The last pinion in a servo's gear train turns the output gear: 29 teeth, module 0.3, 25° pressure angle, shifted -0.2, 5.7 mm away. The ratio is 29 : 9, and backlash must stay near 0.01 mm because it shows directly at the horn.

The pinion runs on a fixed 0.992 mm pin and stands on the gear below, at height 0. A separate 1.1 mm thick wheel fits round its lowest part and drives it with 0.12 N m at stall. That wheel's hole has nine lobes in the pinion's own tooth form, cut off at 2.7 mm diameter, with a 2.2 mm core. The output gear's teeth lie from 1.3 to 3.6 mm, and a thrust face sits at 3.65 mm, to be left 0.1 mm clear. The shop hobs module 0.3 but cannot grind bores under 3 mm. Quantity: 10,000 a year.

Backlash of 0.01 mm asks for cut teeth, not moulded ones. I turn the blank from 16MnCr5, hob it on its own bore and case-harden it.

Nine teeth at 25° are free of undercut only with a shift of about +0.2, so that is the shift. The tips are 3.42 mm across.

The hob runs through the whole 3.55 mm length. The lowest 1.1 mm is turned down to 2.71 mm, so the same teeth key the wheel there. The press is only 0.01 mm: the teeth carry the torque, and a tighter fit would close the bore. The shoulder above the stub stops the wheel.

The bore is broached to 1.0 mm before hardening, then gauged and lapped if needed with the wheel on. Lots are hobbed in three tooth thicknesses, 0.01 mm apart, and each servo gets the thickest that rolls freely.

The model, in CadQuery:

```python
"""Third pinion."""

import math
import cadquery as cq

CUP_H = 8.1
MIDDLE_H = 11.3
SPIGOT_H = 0.5
FINE_LEAD_IN = 0.15
MESH_1 = (0.2, 10, 40, 0.5, 0.05)
MESH_2 = (0.2, 10, 47, 0.6, 0.05)
MESH_3 = (0.3, 10, 28, 1.1, 0.02)
MESH_4 = (0.3, 9, 29, 2.3, 0.01)
SHIFT, PRESSURE_ANGLE = 0.2, 25  # pinions are shifted out and wheels in
PINION_THINNING = 0.005  # the pinion's share of the backlash
WHEEL_GAP, END_FLOAT = 0.2, 0.1  # the gears are ground to length
STUB_D = 2.7
STUB_PRESS = 0.01  # light, since it closes the pinion's bore and only keeps the wheel on
TOOTH_CHAMFER = 0.1
PIN_BORE = 1
PAD_H = 0.2
BUSH_PROUD = 0.1
GEAR_ROOM_H = 5.95
LOW_SEAM = CUP_H
HIGH_SEAM = LOW_SEAM + MIDDLE_H
DECK_Z = HIGH_SEAM + SPIGOT_H
CEILING_Z = HIGH_SEAM + GEAR_ROOM_H
BUSH_Z = CEILING_Z - BUSH_PROUD
WHEEL_1_Z = DECK_Z + PAD_H
WHEEL_2_Z = WHEEL_1_Z + MESH_1[3] + WHEEL_GAP
WHEEL_3_Z = WHEEL_2_Z + MESH_2[3] + WHEEL_GAP
GEAR_3_L = BUSH_Z - END_FLOAT - WHEEL_3_Z


def tip_diameter(module, teeth, shift):
    return module * (teeth + 2 + 2 * shift)


def tooth_gaps(module, teeth, shift, thinning, angle=PRESSURE_ANGLE, turn=0):
    """The gaps of an involute gear, with a tooth on +X until it is turned. Each root is one round, tangent to both flanks."""
    alpha, pitch_r = math.radians(angle), module * teeth / 2
    base_r, root_r = pitch_r * math.cos(alpha), pitch_r - module * (1.25 - shift)
    end_r = tip_diameter(module, teeth, shift) / 2 + 0.02
    half_tooth = (module * (math.pi / 2 + 2 * shift * math.tan(alpha)) - thinning) / (2 * pitch_r) + math.tan(alpha) - alpha

    def flank_point(r):
        """x, y and the flank's slope at this radius."""
        roll = math.acos(min(base_r / r, 1))
        half_gap = math.pi / teeth - half_tooth + math.tan(roll) - roll
        return r * math.cos(half_gap), r * math.sin(half_gap), half_gap + roll

    low, foot_r = root_r, end_r
    while foot_r - low > 1e-6:
        r = (low + foot_r) / 2
        x, y, slope = flank_point(r)
        low, foot_r = (r, foot_r) if x - y * (1 - math.sin(slope)) / math.cos(slope) < root_r else (low, r)
    flank = [flank_point(foot_r + (end_r - foot_r) * (k / 6) ** 1.5)[:2] for k in range(7)]
    other_flank = [(x, -y) for x, y in reversed(flank)]
    gap = (
        cq.Workplane("XY")
        .moveTo(*flank[0])
        .spline(flank[1:], includeCurrent=True)
        .threePointArc((end_r, 0), other_flank[0])
        .spline(other_flank[1:], includeCurrent=True)
        .threePointArc((root_r, 0), flank[0])
        .close()
        .val()
    )
    return (
        cq.Workplane("XY")
        .polarArray(0, 180 / teeth + turn, 360, teeth)
        .eachpoint(lambda loc: gap.moved(loc), useLocalCoordinates=True)
    )


def pinion_d(mesh):
    return tip_diameter(mesh[0], mesh[1], SHIFT)


def pinion_gaps(mesh):
    """One gap faces -X."""
    module, teeth = mesh[:2]
    return tooth_gaps(module, teeth, SHIFT, PINION_THINNING, turn=0 if teeth % 2 else 180 / teeth)


def half_section(*points):
    """The half section of a round piece, as (radius, height) corners."""
    return cq.Workplane("XZ").polyline(points).close()


r, stub, bore, face, c = pinion_d(MESH_4) / 2, (STUB_D + STUB_PRESS) / 2, PIN_BORE / 2, MESH_3[3], TOOTH_CHAMFER
pinion = half_section(
    (bore, c), (bore + c, 0), (stub - FINE_LEAD_IN, 0), (stub, FINE_LEAD_IN), (stub, face), (r, face),
    (r, GEAR_3_L - c), (r - c, GEAR_3_L), (bore, GEAR_3_L),
).revolve(360, (0, 0, 0), (0, 1, 0))
pinion = pinion.cut(pinion_gaps(MESH_4).extrude(GEAR_3_L))

result = pinion
```
